We need the welded chassis member against which a tow tractor's steered drive plate is bolted from below, 150 a year. Measured from the steering axis, it joins a steel bulkhead 204 mm behind and two upright gussets whose inner faces lie 215 mm to each side; the drive plate has M12 threads at 150 mm behind and 120 mm ahead, 188 mm to each side, and two 10 mm dowels 178 mm behind, 110 mm to each side, and it is levelled on shims. The wheel pushes up with 5,000 N and a skid adds a moment of 1,340 N·m, while screw heads within a radius of 151 mm, and posts that reach 167 mm to each side, must stay free from above and from the front.

The part must join three walls and leave the middle open, so it is a flat U, open to the front. It is S235 plate, 15 mm thick, laser-cut, with its holes drilled in a jig.

The opening is 170 mm to each side, 3 mm clear of the posts, and reaches 158 mm back, 7 mm clear of the screw heads' circle. That leaves arms 45 mm wide and a rear bar 46 mm deep.

The wheel can skid in any direction to which it is steered. At worst, about 36 degrees off straight ahead, one front corner takes 5,000 x 150/270/2 + 1,340/2 x √(1/0.27² + 1/0.376²) = 4,440 N, 27 mm from the gusset's face. Spread over 60 mm of arm, that is about 53 MPa in the plate.

A weld from above only would be too weak: the wheel's push would open its root, and by the same sum a 5 mm throat would see 4,440 x 27/(60 x 5²/6) = 480 MPa, twice the yield of S235. So the part is welded with fillets of 4 mm throat both above and below, along gussets and bulkhead. They work as a pair 15 mm apart, at about 4,440 x 27/(15 x 60 x 4) = 33 MPa, and their 6 mm legs clear the drive plate, whose edges stand 10 mm off the walls.

The screw holes are 13.5 mm. The dowel holes are 10.2 mm, so the dowels place the plate but still let it tilt a little on its shims. Radii of 30 mm ease the inner corners, where arms and bar meet.

CAD program (FreeCAD, mm):

```python
"""Drive seat. Welded to bulkhead and gussets with fillets of 4 mm throat, both above and below."""

import FreeCAD as App
import Part
from FreeCAD import Vector

BAY_X = (468, 978)
WALL_T = 8
BULKHEAD_X = BAY_X[1] + WALL_T
STEER_X = 1190
GUSSET_Y = 215
SEAT_T = 15
SEAT_FRONT = 150
SEAT_OPENING = (-158, 170)
SEAT_BOLTS = [(x, y) for x in (-150, 120) for y in (-188, 188)]
SEAT_DOWELS = [(-178, y) for y in (-110, 110)]
SEAT_DOWEL_HOLE = 10.2
CLEAR = {3: 3.4, 4: 4.5, 5: 5.5, 6: 6.6, 8: 9, 10: 11, 12: 13.5, 16: 17.5}


def upright_edges(shape, x, y):
    """The edges along Z at x, on both sides at y and -y."""
    return [
        e for e in shape.Edges
        if e.BoundBox.ZLength > SEAT_T / 2
        and abs(e.CenterOfMass.x - x) < 0.01
        and abs(abs(e.CenterOfMass.y) - y) < 0.01
    ]


def holes(spots, d, depth):
    return [Part.makeCylinder(d / 2, depth, Vector(x, y, 0)) for x, y in spots]


back, half = SEAT_OPENING
rear = BULKHEAD_X - STEER_X
plate = Part.makeBox(SEAT_FRONT - rear, 2 * GUSSET_Y, SEAT_T, Vector(rear, -GUSSET_Y, 0))
opening = Part.makeBox(SEAT_FRONT - back, 2 * half, SEAT_T, Vector(back, -half, 0))
p = plate.cut(opening)
p = p.makeFillet(10, upright_edges(p, SEAT_FRONT, half))
p = p.makeFillet(30, upright_edges(p, back, half))
p = p.cut(holes(SEAT_BOLTS, CLEAR[12], SEAT_T) + holes(SEAT_DOWELS, SEAT_DOWEL_HOLE, SEAT_T))

result = p
Part.show(result)
```
